- Sits inside the flexible cup of a strain wave gear and clamps the cup's floor to the joint's output cap.
- Measured from the inner face of the cup's floor, positive toward the cap.
- The floor's thick middle is 27 mm across and 3.6 thick, with an 11 mm bore. The cap continues this bore to a stop at 5.9 mm.
- Six M4 screws come through cap and floor on a 19 mm circle, and reach 4.3 mm past the datum. Two dowels between cup and cap end short of it.
- The motor shaft's front bearing, 15 mm outside and 4 wide, sits from -12.3 to -8.3 mm. It pushes toward the cap with up to 94 N.
- A 6 mm wire tube is glued in on the axis, and stops on the cap.
- The gear's rotating parts begin at -17.8 mm.
- Peak torque through the clamped joint: 50 N m.
- 60 a year.

Besides being a nut for six screws, this piece can line up cup, cap, motor bearing and wire tube. So I give it a spigot, 5.6 mm long and a close fit in the 11 mm bore. It passes through the cup's floor 2 mm into the cap, and ends 0.3 mm short of the stop, so that the flat face does the clamping.

The body is 27 mm across, like the floor's thick middle, and 12.3 mm long. At its far end a close-fitting 15 mm seat takes the bearing, whose thrust ends on a shoulder. A 6.03 mm bore runs right through for the tube and its glue.

The screws engage by only 4.3 mm, about one diameter. That is good in steel and short in aluminium, so the clamp is turned from 303 stainless. The tapped holes are blind and end before the bearing's shoulder, which keeps that face whole.

The model, in CadQuery:

```python
"""Large cup clamp. z runs toward the cap, and is 0 at the bearing's shoulder; the brief's datum, the inner face of the cup's floor, is at z = 8.3."""

import math
import cadquery as cq

RUNNING = 0.03


class Large:
    """One size of joint actuator. z runs toward the output, and is 0 between the two links"""

    spline = (30, 6.5, 27, -9.5)  # circular spline: radius, width, radius of its screws, z of its seat
    cup = (21.5, 21.4)  # flexspline: radius, length
    boss = (13.5, 5.5, 3.6, 9.5)  # its boss: radius, bore radius, thickness, radius of its screws
    screws = (4, 3, 2.5)  # thread of the flexspline's, the circular spline's and the cap's screws

    cup_end = spline[3] + cup[1]


ROTOR_BEARING = (5, 7.5, 4)
CAP_TO = 20
CUP_SPIGOT = 2
TUBE_D = 6
CLOSE = 0.008
PITCH = {2: 0.4, 2.5: 0.45, 3: 0.5, 4: 0.7, 5: 0.8, 6: 1, 8: 1.25, 12: 1.75}


def broken(points):
    """A turned profile's corners (r, z); a third number chamfers that corner."""
    out = []
    for k, p in enumerate(points):
        if len(p) == 2:
            out.append(p)
            continue
        for q in (points[k - 1], points[(k + 1) % len(points)]):
            f = p[2] / math.dist(p[:2], q[:2])
            out.append((p[0] + (q[0] - p[0]) * f, p[1] + (q[1] - p[1]) * f))
    return out


def turned(points):
    """The solid that a half section (r, z) makes about z."""
    return cq.Workplane("XZ").polyline(broken(points)).close().revolve(360, (0, 0, 0), (0, 1, 0))


def tapped(m, reach):
    """A thread for a screw whose tip goes so far in."""
    d = round(m - PITCH[m] + 1e-6, 2 if m < 3 else 1)
    depth = reach + 3.2 * PITCH[m]
    tap_depth = reach + 1.6 * PITCH[m]
    return turned([(0, 1), (m / 2, 1), (m / 2, -tap_depth), (d / 2, -tap_depth), (d / 2, -depth), (0, -depth - 0.3 * d)])


CLAMP_BORE = TUBE_D + RUNNING


def cup_clamp_profile(a):
    """The nut plate inside the flexspline. Its spigot centres it and the flexspline in the cap, and it seats the rotor's front bearing and the wire tube in one line."""
    face, spigot, end, (_, race, width) = a.cup_end - a.boss[2], a.boss[1] - CLOSE, a.cup_end + CUP_SPIGOT, ROTOR_BEARING
    return [(CLAMP_BORE / 2, end), (spigot, end, 0.3), (spigot, face), (a.boss[0], face, 0.4), (a.boss[0], -width, 0.4), (race + CLOSE, -width, 0.3), (race + CLOSE, 0), (race - 1, 0),
            (race - 1, 0.5), (CLAMP_BORE / 2, 0.5, 0.4)]


def cup_clamp_holes(a):
    face = a.cup_end - a.boss[2]
    hole = tapped(a.screws[0], face - (CAP_TO - 16)).val()
    return (
        cq.Workplane("XY", origin=(0, 0, face))
        .polarArray(a.boss[3], 0, 360, 6)
        .eachpoint(lambda loc: hole.moved(loc))
    )


profile = cup_clamp_profile(Large)
holes = cup_clamp_holes(Large)

result = turned(profile).cut(holes)
```
